This is the front half of a toy robot's head, with the face. Heights z are from the floor, y = 0 is the plane where it meets the rear half, and the robot faces -y.

- Body: a 20.2 mm square hole, centred on the head's axis, in a neck wall from z = 198.7 to 200.3. The body's halves close round it from front and back. The head doesn't turn, and wires pass up through the neck.
- Rear half: 2.6 mm tapping screws at x = 0, z = 252 and x = ±17.8, z = 213. Its screw seats lie at y = -8 and -4, and take 5.2 mm bosses. Its edge has a rebate for a lip, 1.1 mm deep, from 0.77 mm under the skin inward.
- Visor: 46 x 31 mm, about 1.5 mm thick and 1.9 mm at its border, with four tabs of up to 4.6 x 1.3 mm at x = ±11.5, z = 234.3 and x = ±12, z = 210.6.
- Lamp board: front face at y = -14.5, 2.3 mm screws at x = ±6, z = 222.5, lamps at x = ±12.8.
- Load: a 67 N pull, at worst sideways at the crown, 61 mm above the neck.
- 100,000 a year, white, cheap.

The face is all curves, and 100,000 a year pay for a mould, so this is injection-moulded ABS with 1.6 mm walls that opens toward the rear.

Half of a hollow square spigot, 20 mm outside and 16.8 mm inside, lies in the neck hole and stops the head turning; the rear half completes it. Half of a 25 mm square flange under the neck wall holds it down once the body closes. The sideways pull gives 67 N x 61 mm = 4.1 N m; over 669 mm³ for the whole square that is 6 MPa.

The visor lies in a recess inside a raised rim. The face is stretched to 1.13 times its width in depth, and its walls with it, so the recess's floor is 1.7 mm under the face's curve at the middle and about 1.55 mm at the sides. The wall behind it steps inward, so 1.5 to 1.65 mm remains there. Four slots of 4.7 x 1.4 mm let its tabs be staked from inside. Two 4.4 mm holes pass the eyes' light.

Three bosses are cored with 2.1 mm pilots, and two smaller ones carry the lamp board. A 1 mm lip along the seam enters the rear half and keeps the skins in line.

The model, in CadQuery:

```python
"""Head front."""

import math
import cadquery as cq

FRONT, REAR = -1, 1
SHARP = "sharp"  # marks a corner in an outline; between corners the outline is a smooth curve
WALL = 1.6
DRAFT, PIN_DRAFT = 1, -0.6
NECK_R, NECK_TOP = 20.5, 200.3
FACE = [(22.8, 202.5), (26.3, 210.5), (28.2, 219), (28.7, 229), (27.6, 240), (23.1, 249.5), (13, 256.4), (0, 258.7)]  # radius, height
HEAD_LONG = 1.13  # depth over width
JAW_Z, CAP_RISE = 204.6, 2.7
CAP_FRONT = [(0, 250), (13, 248), (24.8, 241.7, SHARP), (26.8, 235.5), (27.4, 227, SHARP), (37, 227, SHARP), (37, 266, SHARP), (0, 266)]
CAP_ROOM_FRONT = [(0, 250.3), (13, 248.3), (25, 243), (37, 240, SHARP), (37, 266, SHARP), (0, 266)]
CAP_ROOM_REAR = [(0, 214.3), (15, 216.5), (24, 224), (37, 230, SHARP), (37, 266, SHARP), (0, 266)]
VISOR = [(0, 209.1), (8, 209.1, SHARP), (8.6, 206, SHARP), (14.5, 207.6), (20.5, 213.5), (23, 223), (21.8, 232),
         (15.5, 236.5), (5.8, 237.4, SHARP), (4.8, 233.6, SHARP), (0, 233.6)]
VISOR_RIM = [(0, 202), (21, 202, SHARP), (23.8, 211), (25.7, 222), (24.6, 232.7), (17.5, 238.7), (0, 239.8)]
VISOR_BACK = -1.5
VISOR_TABS = [(11.5, 234.3), (12, 210.6)]
TAB_W = 4.5
TAB_T = 1.2
FACE_INSIDE = VISOR_BACK * 0.9 - WALL
CREST = [(0, 233.9), (4.3, 233.9, SHARP), (5.3, 239.5, SHARP), (4.2, 243.6), (2.2, 247, SHARP), (0, 247)]
FOREHEAD = [(0, 238), (9.7, 238, SHARP), (11.8, 249.5, SHARP), (0, 251.5)]
CHEEK = [(23.9, 207, SHARP), (33, 209, SHARP), (33, 219, SHARP), (26.7, 218.6, SHARP)]
JAW_VENT = dict(x=22.6, z=207.4, wide=2.6, high=1.5, pitch=2.1, lean=0.55, ribs=3, rise=2.1)
CHIN = dict(half=7.3, top=208.7, front=-32, plate_half=12.5, plate_front=-28)
EAR = dict(at=(24, 222.3), steps=[(10.3, 11.2), (6.5, 13.1)], neck=(8.7, 8.4))
EYE_X, EYE_Z = 12.8, 222.5
SEAM_SKINS, SEAM_H = (0.82, 1.58), 1  # how far under the skin the lip begins and ends
BOSS_D, PILOT_D, WELL_D, SPIGOT = 5.2, 2.1, 5.5, 1.2  # for 2.6 mm tapping screws
SMALL_BOSS_D = 4.8
SMALL_PILOT_D = 1.8
HEAD_SCREWS = [(0, 252, -8), (17.8, 213, -4), (-17.8, 213, -4)]
HEAD_SPIGOT, HEAD_FLANGE, SHUT_OFF = 10, 12.5, 3  # two half widths, and the draft of notches
EYE_BOARD_Y = -14.5
EYE_BOARD_HOLES = [(-6, 0), (6, 0)]


def tan(degrees):
    return math.tan(math.radians(degrees))


def pair(body):
    return body.mirror("YZ", union=True)


def block(x0, x1, z0, z1, y0, y1, draft=DRAFT):
    """A block that has these sizes at y0 and narrows by its draft toward y1."""
    less = abs(y1 - y0) * tan(draft)
    ends = [cq.Wire.makePolygon([cq.Vector(x0 + d, y, z0 + d), cq.Vector(x1 - d, y, z0 + d),
                                 cq.Vector(x1 - d, y, z1 - d), cq.Vector(x0 + d, y, z1 - d)], close=True)
            for y, d in ((y0, 0), (y1, less))]
    return cq.Workplane(obj=cq.Solid.makeLoft(ends, True))


def post(x, z, y0, y1, d, draft=0.0):
    """A round post or hole along y, d across at y0 and growing by its draft toward y1."""
    plane, length = cq.Plane((x, y0, z), (0.6, 0, 0.8), (0, y1 - y0, 0)), abs(y1 - y0)
    if draft:
        solid = cq.Solid.makeCone(d / 2, d / 2 + length * tan(draft), length)
    else:
        solid = cq.Solid.makeCylinder(d / 2, length)
    return cq.Workplane(obj=solid.moved(cq.Location(plane)))


def curve(points, grow):
    """Points along the smooth curve through (radius, height) points, moved outward by grow."""
    line = cq.Edge.makeSpline([cq.Vector(r, h, 0) for r, h in points])
    return [line.positionAt(i / 120) + line.tangentAt(i / 120).cross(cq.Vector(0, 0, 1)) * grow for i in range(121)]


def symmetric(right):
    """A whole outline from its right half, which starts and ends on the middle line."""
    points = right + [(-p[0], *p[1:]) for p in reversed(right[1:-1])]
    straight = lambda i: points[i][0] == 0 and SHARP not in points[i] and SHARP in points[i - 1] and points[i - 1][1] == points[i][1]
    return [p for i, p in enumerate(points) if not straight(i)]


def traced(outline, step):
    """An anticlockwise outline as runs from corner to corner; each run lists places, with the way outward at each."""
    corners = [i for i, p in enumerate(outline) if SHARP in p]
    places = [cq.Vector(p[0], p[1], 0) for p in outline]
    lines = [cq.Edge.makeSpline((places * 2)[a:b + 1]) for a, b in zip(corners, [*corners[1:], corners[0] + len(places)])]
    out = lambda line, t: line.tangentAt(t).cross(cq.Vector(0, 0, 1))
    mitre = lambda a, b: (a + b) * (1 / max(1 + a.dot(b), 0.5))
    runs = []
    for before, line, after in zip([lines[-1], *lines], lines, [*lines[1:], lines[0]]):
        count = max(2, round(line.Length() / step))
        ways = [mitre(out(before, 1), out(line, 0)), *(out(line, i / count) for i in range(1, count)), mitre(out(line, 1), out(after, 0))]
        runs.append([(line.positionAt(i / count), way) for i, way in enumerate(ways)])
    return runs


def walled(rings):
    """The solid inside ruled walls that join ring to ring; a ring is runs of points, and the first and last are flat."""
    rings = [[cq.Edge.makeSpline(run, parameters=[float(i) for i in range(len(run))]) for run in ring] for ring in rings]
    walls = [cq.Face.makeRuledSurface(a, b) for low, high in zip(rings, rings[1:]) for a, b in zip(low, high)]
    ends = [cq.Face.makeFromWires(cq.Wire.assembleEdges(ring)) for ring in (rings[0], rings[-1])]
    shell = cq.Shell.makeShell([ends[0], *walls, ends[1]])
    return cq.Workplane(obj=cq.Solid.makeSolid(shell).fix())


def moved_out(place, way, out, y):
    return cq.Vector(place.x + way.x * out, y, place.y + way.y * out)


def profile(grow):
    """The outline of the face in the parting plane, from its foot to its top."""
    points = [cq.Vector(p.x, 0, p.y) for p in curve([*FACE, (-FACE[-2][0], FACE[-2][1])], grow)[::6] if p.x > 3]
    top = cq.Vector(0, 0, FACE[-1][1] + grow)
    return cq.Edge.makeSpline([*points, top], tangents=[points[1] - points[0], cq.Vector(-1, 0, 0)])


def face(side, grow):
    line = profile(grow)
    start, top = line.startPoint(), line.endPoint()
    foot = cq.Vector(0, 0, start.z)
    rim = cq.Wire.assembleEdges([line, cq.Edge.makeLine(top, foot), cq.Edge.makeLine(foot, start)])
    round_face = cq.Solid.revolve(cq.Face.makeFromWires(rim), 180 * side, cq.Vector(0, 0, 0), cq.Vector(0, 0, 1))
    stretch = cq.Matrix([[1, 0, 0, 0], [0, HEAD_LONG, 0, 0], [0, 0, 1, 0], [0, 0, 0, 1]])
    return cq.Workplane(obj=round_face.transformGeometry(stretch))


def hit(line, x, z):
    """How deep the face with this profile is at x, z, and its normal there; 0 and None beside it."""
    if not line.startPoint().z < z < line.endPoint().z:
        return 0, None
    low, high = 0.0, 1.0
    for _ in range(30):
        middle = (low + high) / 2
        if line.positionAt(middle).z < z:
            low = middle
        else:
            high = middle
    r, along = line.positionAt(low).x, line.tangentAt(low)
    if r <= abs(x):
        return 0, None
    y = math.sqrt(r * r - x * x)
    normal = cq.Vector(x / r * along.z, y / (r * HEAD_LONG) * along.z, -along.x).normalized()
    return HEAD_LONG * y, normal


def bevelled(outline, under, over, side, bevel, out=0.0, rise=0.0):
    """A tool along the pull whose walls follow an outline, and lean in by bevel between two skins, given by their profiles; they lean
    further where they face up a slope."""
    def ruling(place, way):
        foot = moved_out(place, way, out + bevel / 2, 0)
        depth, normal = hit(under, foot.x, foot.z)
        lean = rise * max(0, -normal.x * way.x - normal.z * way.y) if depth else 0
        top = moved_out(place, way, out - bevel / 2 - lean, 0)
        low = depth - 0.6
        high = max(hit(over, top.x, top.z)[0] + 0.6, low + 2, 0 if depth else 7)
        return [moved_out(place, way, *level) for level in ((out + bevel / 2 + 0.3, -8 * side), (out + bevel / 2, low * side),
                (out - bevel / 2 - lean, high * side), (out - bevel / 2 - lean - 0.3, 70 * side))]

    runs = [[ruling(*spot) for spot in run] for run in traced(outline, 4)]
    for run, following in zip(runs, [*runs[1:], runs[0]]):
        run[-1] = following[0]
    return walled([[[points[k] for points in run] for run in runs] for k in range(4)])


def relief(side, outline, rise, bevel=1.2):
    """A panel with bevelled edges that stands rise above the face."""
    return face(side, rise).intersect(bevelled(outline, profile(0), profile(rise), side, bevel, rise=0.7 * rise))


def under_relief(side, outline, rise, wall):
    """The room behind such a panel, which keeps the wall even."""
    return face(side, rise - wall).intersect(
        bevelled(outline, profile(-wall), profile(rise - wall), side, 1, -wall, 0.7 * rise))


def disc(side, grow, at, steps, neck):
    """A stepped round cap on a joint, facing +x from at; its faces are coned for draft."""
    points = [(-2, 0), (-2, neck[0] + grow)]
    if grow == 0:
        points += [(neck[1], neck[0]), (neck[1] + 0.2, steps[0][0])]
    corners = []
    for (r, high), inner in zip(steps, [*(s[0] for s in steps[1:]), 0]):
        r = min(r, neck[0]) if grow else r
        corners.append((high + grow - (r - inner) * tan(6), r + grow))
        points += [corners[-1], (high + grow, inner + grow if inner else 0)]
    outline = cq.Sketch().polygon([*points, points[0]])
    if grow == 0:
        for x, r in corners:
            outline = outline.vertices(cq.selectors.NearestToPointSelector((x, r, 0))).fillet(0.8).reset()
    return (
        cq.Workplane("XZ", origin=(at[0], 0, at[1]))
        .placeSketch(outline)
        .revolve(180, (0, 0, 0), (-side, 0, 0))
    )


def bosses(screws, side):
    """Screw bosses in a front half, and the wells that take their tips in a rear half."""
    if side == FRONT:
        return [post(x, z, y, -60, BOSS_D, 0.8) for x, z, y in screws]
    return [post(x, z, y - SPIGOT, 60, WELL_D + 2.5, 0.7) for x, z, y in screws]


def depth_of(body, x, z):
    """How far a front half reaches at x, z."""
    line = cq.Edge.makeLine(cq.Vector(x, -1, z), cq.Vector(x, -99, z))
    return max(-v.Y for v in line.intersect(body.val()).Vertices())


def screw_holes(screws, skin):
    """Pilot holes cored down to the wall."""
    floor = lambda x, z: min(depth_of(skin, x + u, z + v) for u, v in ((1, 0), (-1, 0), (0, 1), (0, -1))) - WALL
    return [post(x, z, y + 1, -floor(x, z), PILOT_D, PIN_DRAFT) for x, z, y in screws]


def on_parting(room):
    """Where a rear half's room lies open."""
    return max(room.faces("<Y").vals(), key=lambda f: f.Area())


def boxed(body, gap):
    box = body.val().BoundingBox()
    return cq.Workplane().box(box.xlen + 2 * gap, box.ylen + 2 * gap, box.zlen + 2 * gap).translate(box.center)


def rebate(wall, deep):
    """The inside of the rear half for a wall, as a plate on the parting."""
    return cq.Workplane(obj=cq.Solid.extrudeLinear(on_parting(head_room(REAR, wall)), cq.Vector(0, deep, 0)))


def seamed(shell, breaks):
    """A half shell with its lip. The seam stops short of the ribs and openings in breaks."""
    lip = rebate(SEAM_SKINS[0], SEAM_H).cut(rebate(SEAM_SKINS[1], SEAM_H + 2).translate((0, -1, 0)))
    for body in breaks:
        lip = lip.cut(boxed(body, 0.6))
    return shell.union(lip.solids().filter(lambda run: run.Volume() > 3))


def neck(side, grow, low, high):
    return (
        cq.Workplane(cq.Plane((0, 0, 185), (0, -side, 0), (0, 0, 1)))
        .circle(NECK_R + grow)
        .extrude(30)
        .intersect(block(-30, 30, low, high, 0, 30 * side, 0.75))
    )


def jaw_vent():
    """Three short louvres in front of the cheek."""
    places = [(JAW_VENT["x"] + k * JAW_VENT["lean"], JAW_VENT["z"] + k * JAW_VENT["pitch"]) for k in range(JAW_VENT["ribs"])]
    return [block(x, x + JAW_VENT["wide"], z, z + JAW_VENT["high"], -7, -24, 1).intersect(face(FRONT, JAW_VENT["rise"]))
            for x, z in places]


def head_skin():
    chin_z = NECK_TOP + 0.1
    skin = (
        face(FRONT, 0)
        .union(relief(FRONT, symmetric(FOREHEAD), 0.5, 0.5))
        .union(relief(FRONT, symmetric(VISOR_RIM), 1.4))
        .union(relief(FRONT, symmetric(CREST), 2.2, 0.8))
        .union(relief(FRONT, symmetric(CAP_FRONT), CAP_RISE, 1.6))
        .union(pair(relief(FRONT, CHEEK, 0.9, 0.6)))
    )
    for louvre in jaw_vent():
        skin = skin.union(pair(louvre))
    skin = (
        skin.intersect(block(-50, 50, JAW_Z, 280, 0, -50))
        .union(neck(FRONT, 0, chin_z, 208))
        .union(pair(disc(FRONT, 0, **EAR)))
        .union(block(-CHIN["plate_half"], CHIN["plate_half"], chin_z + 0.3, JAW_Z + 1.5, -12, CHIN["plate_front"]))
        .union(block(-CHIN["half"] - 0.6, CHIN["half"] + 0.6, chin_z + 0.2, CHIN["top"] + 0.2, -17, CHIN["front"] + 0.5, 1.5))
    )
    for k in range(3):
        skin = skin.union(block(-CHIN["half"] + 0.5, CHIN["half"] - 0.5, chin_z + 0.8 + 2.5 * k, chin_z + 2.9 + 2.5 * k,
                                CHIN["front"] + 0.8, CHIN["front"], 15))
    return skin


def head_opening(side):
    inside = HEAD_SPIGOT - WALL
    return block(-inside, inside, 190, 204, 0, inside * side, SHUT_OFF)


def head_room(side, wall):
    chin_z = NECK_TOP + 0.1
    room = (
        face(side, -wall)
        .intersect(block(-50, 50, JAW_Z + wall, 280, 0, 50 * side))
        .union(under_relief(side, symmetric(CAP_ROOM_FRONT if side == FRONT else CAP_ROOM_REAR), CAP_RISE, wall))
    )
    if side == FRONT:
        # The face behind the visor
        room = (
            room.cut(block(-40, 40, 195, VISOR_RIM[-1][1], -9, -40, -2).cut(face(side, FACE_INSIDE + WALL - wall)))
            .union(block(-4.4 + wall, 4.4 - wall, CREST[0][1] + wall, 244, -20, -33.2 + wall, 2).intersect(face(side, 2 - wall)))
            .union(block(-CHIN["half"] - 0.6 + wall, CHIN["half"] + 0.6 - wall, chin_z + 0.5 + wall,
                         CHIN["top"] - wall, -12, CHIN["front"] + 0.5 + wall, 1.2))
            .union(block(wall - CHIN["plate_half"], CHIN["plate_half"] - wall, chin_z + 0.3 + wall, JAW_Z + 1.7 - wall,
                         -12, CHIN["plate_front"] + wall))
        )
    return room.union(neck(side, -wall, chin_z + wall, 210)).union(pair(disc(side, -wall, **EAR)))


def head_shell():
    fittings = [post(x, EYE_Z + z, EYE_BOARD_Y, -40, SMALL_BOSS_D, 0.6) for x, z in EYE_BOARD_HOLES]
    flange_top = NECK_TOP - WALL - 0.4
    skin = head_skin()
    room = head_room(FRONT, WALL)
    for body in [*bosses(HEAD_SCREWS, FRONT), *fittings]:
        room = room.cut(body)
    shell = (
        skin.union(block(-HEAD_SPIGOT, HEAD_SPIGOT, flange_top - 1, NECK_TOP + 1, 0, -HEAD_SPIGOT, SHUT_OFF))
        .union(block(-HEAD_FLANGE, HEAD_FLANGE, flange_top - 1.8, flange_top + 0.1, 0, -HEAD_FLANGE))
        .cut(room)
        .cut(head_opening(FRONT))
    )
    for hole in [*screw_holes(HEAD_SCREWS[:1], skin), *screw_holes(HEAD_SCREWS[1:], face(FRONT, VISOR_BACK))]:
        shell = shell.cut(hole)
    return seamed(shell, [*bosses(HEAD_SCREWS, REAR), head_opening(REAR)])


def visor_tab(x, z, grow, draft=0.0):
    return block(x - TAB_W / 2 - grow, x + TAB_W / 2 + grow, z - TAB_T / 2 - grow, z + TAB_T / 2 + grow, -34, -17, draft)


def make_head_front():
    visor = bevelled(symmetric(VISOR), profile(VISOR_BACK), profile(2.2), FRONT, -0.9, 0.5).cut(face(FRONT, VISOR_BACK))
    front = head_shell().cut(visor)
    for x, z in VISOR_TABS:
        front = front.cut(pair(visor_tab(x, z, 0.1)))
    front = front.cut(pair(post(EYE_X, EYE_Z, -15, -40, 4.4)))
    for x, z in EYE_BOARD_HOLES:
        front = front.cut(post(x, EYE_Z + z, EYE_BOARD_Y + 1, EYE_BOARD_Y - 12, SMALL_PILOT_D, PIN_DRAFT))
    return front


result = make_head_front()
```
